Two pins, facing each other, carry a small hydraulic cylinder by its trunnion sockets, so that it can swing.

- Each pin sits in a 12 mm steel arm with an M20 × 1.5 threaded eye. The arms are 70 mm apart inside.
- Trunnion sockets: 16 mm bore, at least 8 mm deep, starting at the arm's inner face.
- The cylinder pushes and pulls with 4 kN, shared by both pins.
- A mechanic must be able to fit and remove the pins from outside with a common spanner, with the cylinder in place.
- Outdoors on a crane, painted surroundings.
- 300 a year.

Fitting from outside with a spanner calls for a screwed pin with a hexagon head. It is sawn from 32 mm hexagon bar in C45 and turned from both ends, so the hexagon needs no milling.

The tip is 15.9 mm in diameter and stands 7 mm into the socket, with a chamfer to find it. Each pin takes 2 kN. Acting at the middle of those 7 mm, 3.5 mm from the arm and 4.5 mm from the tip's root, that bends it with 9 N m, or about 23 MPa.

An 8 mm tip has no end clearance in a socket that is only 8 mm deep: if the arm is slightly under 12 mm thick, the tip meets the socket's floor before the collar seats, and the two pins clamp the cylinder. A thread that reaches the arm's inner face does the same, as its end is wider than the socket and meets the trunnion's face. So the tip ends 1 mm short of the floor and the thread 1 mm inside the arm, which leaves room for an arm that is almost 1 mm too thin.

The M20 × 1.5 thread fills the arm's eye from there up to a 3 mm relief under the head, over 8 mm. There a 30 mm collar, 2 mm thick, seats flat on the arm and keeps the hexagon's corners off the paint. The pin is tightened on this collar with medium-strength thread lock, as swinging and vibration could otherwise unscrew it and drop the cylinder; a spanner still undoes it. The head is 10 mm high and ends in a low boss with a shallow blind hole.

CAD program (OpenSCAD, mm):

```openscad
// Fork pin. z = 0 is the arm's outer face, where the collar seats; the head is above it, and the arm's inner face is at z = -12.

$fn = 96;
eps = 0.01;

ARM_T = 12;
PIN_AF = 32;
PIN_HEAD = 10;
PIN_COLLAR_D = 30;
PIN_COLLAR = 2;
PIN_D = 16;
PIN_TIP = 7;
PIN_SOCKET_D = 10;
PIN_SOCKET_DEPTH = 5;  // the tip ends 1 mm short of the socket's floor
PIN_BOSS_D = 20;
PIN_BOSS = 1.5;
PIN_THREAD_D = 20;
PIN_THREAD_LOW = 1 - ARM_T;  // it ends 1 mm inside the arm, clear of the trunnion's face
PIN_RELIEF_ROOT = 17.6;
PIN_RELIEF_Z = -3;
PIN_RELIEF_WIDTH = 3;

PIN_CORNERS = PIN_AF / cos(30);
PIN_TOP = PIN_COLLAR + PIN_HEAD + PIN_BOSS;

// (diameter, z) from the lower end up
PIN_OUT = [
    [PIN_D - 2.1, -ARM_T - PIN_TIP],
    [PIN_D - 0.1, 1 - ARM_T - PIN_TIP],
    [PIN_D - 0.1, PIN_THREAD_LOW],
    [PIN_THREAD_D - 2.4, PIN_THREAD_LOW],
    [PIN_THREAD_D, PIN_THREAD_LOW + 1.2],
    [PIN_THREAD_D, PIN_RELIEF_Z],
    [PIN_RELIEF_ROOT, PIN_RELIEF_Z],
    [PIN_RELIEF_ROOT, PIN_RELIEF_Z + PIN_RELIEF_WIDTH],
    [PIN_COLLAR_D, 0],
    [PIN_COLLAR_D, PIN_COLLAR],
    [PIN_AF, PIN_COLLAR],
    [PIN_AF + 6, PIN_COLLAR + 1.7],
    [PIN_AF + 6, PIN_COLLAR + PIN_HEAD - 2],
    [PIN_AF - 1, PIN_COLLAR + PIN_HEAD],
    [PIN_BOSS_D + 1, PIN_COLLAR + PIN_HEAD],
    [PIN_BOSS_D - 1, PIN_TOP]
];

// The solid of revolution whose outside is given as (diameter, z) from the lower end up.
module turned(outside) {
    rotate_extrude()
        polygon(concat(
            [[0, outside[0][1]]],
            [for (p = outside) [p[0] / 2, p[1]]],
            [[0, outside[len(outside) - 1][1]]]
        ));
}

// The room of a drilled hole that goes down from z = 0.
module bit(d, depth) {
    point = d / 2 * tan(31);
    rotate_extrude()
        polygon([[0, -depth - point], [d / 2, -depth], [d / 2, eps], [0, eps]]);
}

difference() {
    intersection() {
        rotate([0, 0, 180 / $fn])  // a facet, not a corner, faces each flat
            turned(PIN_OUT);
        cylinder(r = PIN_CORNERS / 2, h = 2 * (ARM_T + PIN_TIP + eps), center = true, $fn = 6);
    }
    translate([0, 0, PIN_TOP])
        bit(PIN_SOCKET_D, PIN_SOCKET_DEPTH);
}
```
